This piece closes the rear of a robot arm's first joint, and carries the whole arm on a tube.

Datum: the joint housing's rear face; distances run backward along the common axis.

- Housing: 58 mm outside, 50 mm bore, with six M2.5 threads on a 54 mm circle, 8 mm deep. The first 3 mm of the bore are free.
- The joint must be sealed here against drizzle.
- A coil of cable, 36 mm across, stands 6.9 mm out of the housing. Its lead comes from the tube.
- Tube: carbon fibre, 35.9 mm outside, 32 mm bore. It starts at 9 mm. Its end has a notch for a 2 mm dowel, centred 2.5 mm from the end and midway between two of the housing's threads, which fixes the angle.
- The joint twists the tube with up to 36 N m, and the arm bends it with up to 40 N m.
- 60 a year.

Everything here is round and on one axis, so I turn it from 6061-T6 from both ends. Bare aluminium corrodes against wet carbon fibre, and drizzle reaches the end of the tube, so I have the cap anodised all over, 15 µm thick, before it is bonded. The layer adds up to 0.015 mm to an outside diameter and takes as much from a hole, so all sizes hold after anodising.

Toward the joint, a spigot of 49.96 mm centres the cap in the housing. It has a groove for an O-ring of 1 mm cord. The 58 mm flange is 3 mm thick, and six screws pass through it. Behind it the body narrows to 44 mm, which leaves room for the screw heads.

The body is hollow, 38 mm wide and 7 mm deep, so the 36 mm coil fits with 0.1 mm left behind it. The floor behind that is 2 mm thick, and the tube butts against it.

Toward the tube, a spigot of 31.9 mm runs 25 mm deep, with 0.05 mm all round for adhesive. At 36 N m the bond's shear stress is 36,000/(π × 31.9 × 25 × 15.95) = 0.9 MPa. In bending the floor is weakest: 40,000/(π × 16²) = 50 N/mm over a 3 mm gap makes about 110 MPa. A radial 2 mm hole takes the dowel.

The model, in FreeCAD:

```python
"""Root cap. z = 0 is the housing's rear face, and the tube lies toward -z. Sizes hold after anodising."""

import math
import FreeCAD as App
import Part
from FreeCAD import Vector

BASE_TUBE_BORE = 32
BOND = 0.1  # play on the diameter of a bonded tube
KEY_D, KEY_AT = 2, 2.5  # the dowels that clock the tubes, and their distance from a tube's end
WALL = 2
SPIGOT_L = 2.8
SPIGOT_WALL = 1.8
SEAL_GROOVE, SEAL_GROOVE_DEPTH = (0.5, 2), 0.8  # for an O-ring of 1 mm cord
CLEAR = {2: 2.4, 2.5: 2.9, 3: 3.4, 4: 4.5}  # clearance holes


def circle_of(d, count, start=0):
    return [at_angle(d / 2, start + 360 * k / count) for k in range(count)]


def at_angle(r, degrees):
    return r * math.cos(math.radians(degrees)), r * math.sin(math.radians(degrees))


od, stator, count, cap_screw = 58, 50, 6, 2.5
cap_screws = circle_of((od + stator) / 2, count, 180 / count)
ROOT_FLANGE, ROOT_DOME, ROOT_L, ROOT_SPIGOT = 3, 44, 9, 25  # the cap that joins the arm's first joint to its tube


def corners(points):
    """A closed outline; a point's third number is the chamfer of that corner."""
    out = []
    for k, p in enumerate(points):
        if len(p) == 2:
            out.append(p)
            continue
        for q in (points[k - 1], points[(k + 1) % len(points)]):
            run = math.dist(p[:2], q[:2])
            out.append((p[0] + (q[0] - p[0]) * p[2] / run, p[1] + (q[1] - p[1]) * p[2] / run))
    return out


def turn(*points):
    """Revolves a half section (radius, z) about z."""
    outline = [Vector(r, 0, z) for r, z in corners(points)]
    face = Part.Face(Part.makePolygon(outline + outline[:1]))
    return face.revolve(Vector(0, 0, 0), Vector(0, 0, 1), 360)


def cap_spigot():
    """The half section of a cap's spigot with its O-ring groove, from the inside out; z = 0 is the housing's rear face."""
    r, root, (low, high) = stator / 2 - 0.02, stator / 2 - SEAL_GROOVE_DEPTH, SEAL_GROOVE
    return [(stator / 2 - SPIGOT_WALL, SPIGOT_L), (r, SPIGOT_L, 0.3), (r, high), (root, high), (root, low), (r, low), (r, 0)]


ROOT_KEY = Vector(-BASE_TUBE_BORE / 2, 0, -ROOT_L - KEY_AT)

spigot = (BASE_TUBE_BORE - BOND) / 2
cap = turn(*cap_spigot(), (od / 2, 0, 0.3), (od / 2, -ROOT_FLANGE, 0.3), (ROOT_DOME / 2, -ROOT_FLANGE), (ROOT_DOME / 2, -ROOT_L, 2), (spigot, -ROOT_L), (spigot, -ROOT_L - ROOT_SPIGOT, 0.8),
           (spigot - 2, -ROOT_L - ROOT_SPIGOT), (spigot - 2, WALL - ROOT_L), (ROOT_DOME / 2 - 3, WALL - ROOT_L), (ROOT_DOME / 2 - 3, 0), (stator / 2 - SPIGOT_WALL, 0))
holes = [Part.makeCylinder((CLEAR[cap_screw] - 0.2) / 2, ROOT_FLANGE, Vector(x, y, -ROOT_FLANGE)) for x, y in cap_screws]
holes.append(Part.makeCylinder(KEY_D / 2, 3, ROOT_KEY, Vector(1, 0, 0)))

result = cap.cut(holes)
Part.show(result)
```
